Gloved fingers pull this sleeve back 3.7 mm to free a coupler from a car's refrigerant port, and a spring returns it. Heights run up from the coupler's mouth: the sleeve slides on a 19.5 mm barrel, rests on a 1 mm wire ring seated half deep in the barrel at 1.4, and must meet a 20.6 mm shoulder at 8.8 when pulled; a flange of 23.6 mm at 15.2 backs the spring, 23.2 mm outside, and the hose fitting begins at 21.6. Six 3.175 mm balls, centred at 4.3, push outward with 76 N each and must be held within a 19.6 mm circle when locked, then be free to move out at least 0.4 mm; the yearly need is 20,000.

Locking and freeing the balls are two zones of one bore. A cylindrical land of 19.6 mm covers them at rest. As it is parallel to the axis, their push has no part that could slide the sleeve. Below it a 45 degree cone comes over the balls after the pull and lets them out by 0.76 mm. The same cone rests on the wire ring and presses it into its groove.

The land's upper end lies at 5.1 and meets the shoulder after exactly 3.7 mm. Above it the bore opens to 23.8 mm for spring and flange, which leaves 1.1 mm of wall under the 26 mm skirt.

The sleeve is 16 mm long, so its top rises to 20.7 and clears the fitting by 0.9 mm. A diamond knurl on a 28 mm band gives gloves a hold. C360 brass is turned, knurled and nickel plated, and the land gets a finish pass.

The part in FreeCAD (millimetres):

```python
"""Sleeve. Heights run up from its own lower end, but NUT_Z, RING_Z and SLEEVE_Z from the coupler's mouth, 1 mm below."""

import FreeCAD as App
import Part
from FreeCAD import Vector
from math import cos, pi, radians, sqrt, tan

PLAY = 0.1
EDGE = 0.3
SMALL_EDGE = 0.2
PULL = 3.7
BARREL_D = 19.5
FLANGE_D = 23.6
NUT_Z = 8.8
RING_WIRE = 1
RING_Z = 1.4
SLEEVE_Z, TAPER_D, TAPER_H = 1, 22.4, 1.5  # the mouth stands proud of the sleeve's tapered end
SLEEVE_H, SKIRT_D, SKIRT_H, BAND_D, BAND_EDGE, RIM_EDGE = 16, 26, 8.5, 28, 0.5, 0.8
TEETH, KNURL_DEPTH, KNURL_HELIX, KNURL_ROWS, KNURL_FILL = 72, 0.4, 30, 7, 0.95
LAND_D, SLEEVE_BORE = BARREL_D + PLAY, FLANGE_D + 2 * PLAY
LAND_FROM, LAND_TO = RING_Z + RING_WIRE / sqrt(2) - PLAY / 2 - SLEEVE_Z, NUT_Z - PULL - SLEEVE_Z


def polygon_face(points):
    return Part.Face(Part.makePolygon(points + points[:1]))


def turned(*corners):
    """Revolves an outline of (diameter, z) corners that is closed along the axis."""
    outline = [(0, corners[0][1]), *corners, (0, corners[-1][1])]
    face = polygon_face([Vector(d / 2, 0, z) for d, z in outline])
    return face.revolve(Vector(0, 0, 0), Vector(0, 0, 1), 360)


root = BAND_D - 2 * KNURL_DEPTH
wide = pi * root / TEETH
high = wide / tan(radians(KNURL_HELIX))
first = (SKIRT_H + SLEEVE_H) / 2 - (KNURL_ROWS - 1) * high / 4
rows = [(first + n * high / 2, n * 180 / TEETH) for n in range(KNURL_ROWS)]

x, y, z = root / 2 * cos(pi / TEETH), KNURL_FILL * wide / 2, KNURL_FILL * high / 2
foot = [Vector(x, y, 0), Vector(x, 0, z), Vector(x, -y, 0), Vector(x, 0, -z)]
tip = Vector(BAND_D / 2, 0, 0)
outlines = [foot] + [[foot[i - 1], foot[i], tip] for i in range(4)]
faces = [polygon_face(points) for points in outlines]
diamond = Part.makeSolid(Part.makeShell(faces))
knurl = [
    diamond.rotated(Vector(0, 0, 0), Vector(0, 0, 1), turn + i * 360 / TEETH).translated(Vector(0, 0, height))
    for height, turn in rows
    for i in range(TEETH)
]

sleeve = turned(
    (TAPER_D, 0), (SKIRT_D, TAPER_H), (SKIRT_D, SKIRT_H), (root, SKIRT_H), (root, SLEEVE_H)
)
bore = turned(
    (LAND_D + 2 * LAND_FROM, 0),
    (LAND_D, LAND_FROM),
    (LAND_D, LAND_TO - SMALL_EDGE),
    (LAND_D + 2 * SMALL_EDGE, LAND_TO),
    (SLEEVE_BORE, LAND_TO),
    (SLEEVE_BORE, SLEEVE_H - EDGE),
    (SLEEVE_BORE + 2 * EDGE, SLEEVE_H),
)
lower, upper = BAND_D - 2 * BAND_EDGE, BAND_D - 2 * RIM_EDGE  # both chamfers cut through the knurl
half = (SLEEVE_H - RIM_EDGE - SKIRT_H + BAND_EDGE) / 2
envelope = turned((lower, 0), (lower, SKIRT_H), (lower + 2 * half, SKIRT_H + half), (upper, SLEEVE_H))

result = sleeve.cut(bore).multiFuse(knurl).common(envelope)
Part.show(result)
```
